The motor of our diaphragm vacuum pump needs a carrier at the back of the crankcase. Measure from the motor's axis and the crankcase's rear face.

- Motor: its flange face lies 30 mm inside the rear face. The flange is 105 mm across, with a spigot 70 mm across and 2.5 mm high, and four M6 threads on an 85 mm circle at 45°. From 8 mm behind the rear face the motor is 124 mm wide.
- Crankcase: the opening is 120 mm high. It is 192 mm wide over the middle 100 mm of that height, and 140 mm wide above and below. The rear face, 212 mm wide, has M5 threads at ±101, ±42 mm and 4 mm pin holes at 80, 55 and −80, −55 mm.
- Moving parts: a crank sweeps a 47 mm circle through the carrier. The rods start 9.5 mm ahead of the flange face and each push sideways with up to 800 N, at worst both the same way.

The crankcase is earthed through this part. We need 1,500 a year.

The flange sits 30 mm inside the face that carries it, so the part is hat-shaped: brims on the crankcase, crown on the motor. That section is constant over the height, so it is extruded in aluminium 6063-T6, sawn to 119.5 mm and milled on its seats. It stays unpainted, because it carries the earth.

The side walls are 6 mm thick and stand 110 mm apart, 2.5 mm clear of the flange on each side. The crown is 8 mm thick, which leaves 1.5 mm to the rods. Screw heads would use up that gap, so the four M6 holes are countersunk.

A 70 mm bore, 3 mm deep, centres the spigot. The 52 mm hole behind it clears the crank by 2.5 mm all round.

Two 4 mm pins through the brims take the thrust. At worst each presses with 800 N / (4 × 6 mm) = 33 N/mm², which is low for this alloy, and the M5 screws only have to clamp.

The model, in build123d:

```python
"""Motor saddle."""

from build123d import *

UP = (Align.CENTER, Align.CENTER, Align.MIN)
DOWN = (Align.CENTER, Align.CENTER, Align.MAX)
CUT = Mode.SUBTRACT
SIDES = (-1, 1)
CLEAR = {3: 3.4, 4: 4.5, 5: 5.5, 6: 6.6}
SQUARE = 120
HALF = SQUARE / 2
CASE_OUT = 106
COVER_PLAY = 0.25
COVER_H = SQUARE - 2 * COVER_PLAY
FLANGE_X, FLANGE_D, SPIGOT_D, SPIGOT_H, FLANGE_BOLTS = 30, 105, 70, 2.5, 85
SADDLE_T, SADDLE_CROWN, SADDLE_IN, SADDLE_HOLE = 6, 8, 55, 52
SADDLE_H, REGISTER_H, SADDLE_SINK = COVER_H, SPIGOT_H + 0.5, 13.5
SADDLE_STOCK, BRIM_FROM = 0.5, SADDLE_IN + SADDLE_T + 1.5  # crown, brims and the flange's seat are faced
SADDLE_SCREWS = [(s * 101, t * 42) for s in SIDES for t in SIDES]
SADDLE_PINS = [(s * 80, s * 55) for s in SIDES]
PIN_D = 4


def facing(origin, normal, x_dir=None):
    return Plane(origin=origin, x_dir=x_dir, z_dir=normal).location


def saddle_section():
    """A hat section as extruded, z = 0 at the motor's flange face."""
    top, brim, crown = HALF - FLANGE_X + SADDLE_T, HALF - FLANGE_X - SADDLE_STOCK, -SADDLE_CROWN - SADDLE_STOCK
    with BuildSketch() as section:
        Polygon((0, SADDLE_STOCK), (SADDLE_IN, SADDLE_STOCK), (SADDLE_IN, top), (CASE_OUT, top), (CASE_OUT, brim), (SADDLE_IN + SADDLE_T, brim),
                (SADDLE_IN + SADDLE_T, crown), (0, crown), align=None)
        fillet([v for v in section.vertices() if v.X > 0], 1.5)
        mirror(about=Plane.YZ)
    return section.sketch


with BuildPart() as saddle:
    with BuildSketch(Plane.XZ):
        add(saddle_section())
    extrude(amount=SADDLE_H / 2, both=True)
    split(bisect_by=Plane.XY.offset(-SADDLE_CROWN))
    with Locations(*[(s * (BRIM_FROM + HALF / 2), 0, HALF - FLANGE_X) for s in SIDES]):
        Box(HALF, SQUARE, SADDLE_STOCK, align=DOWN, mode=CUT)
    Cylinder(FLANGE_D / 2 + 0.5, SADDLE_STOCK, align=UP, mode=CUT)
    Cylinder(SPIGOT_D / 2, REGISTER_H, align=DOWN, mode=CUT)  # H7, for the motor's spigot
    Hole(SADDLE_HOLE / 2)
    with Locations(facing((0, 0, -SADDLE_CROWN), (0, 0, -1))):
        with PolarLocations(FLANGE_BOLTS / 2, 4, 45):
            CounterSinkHole(CLEAR[6] / 2, SADDLE_SINK / 2, SADDLE_CROWN, 90)
    with Locations(*SADDLE_SCREWS):
        Hole(CLEAR[5] / 2)
    with Locations(*SADDLE_PINS):
        Hole(PIN_D / 2)

result = saddle.part
```
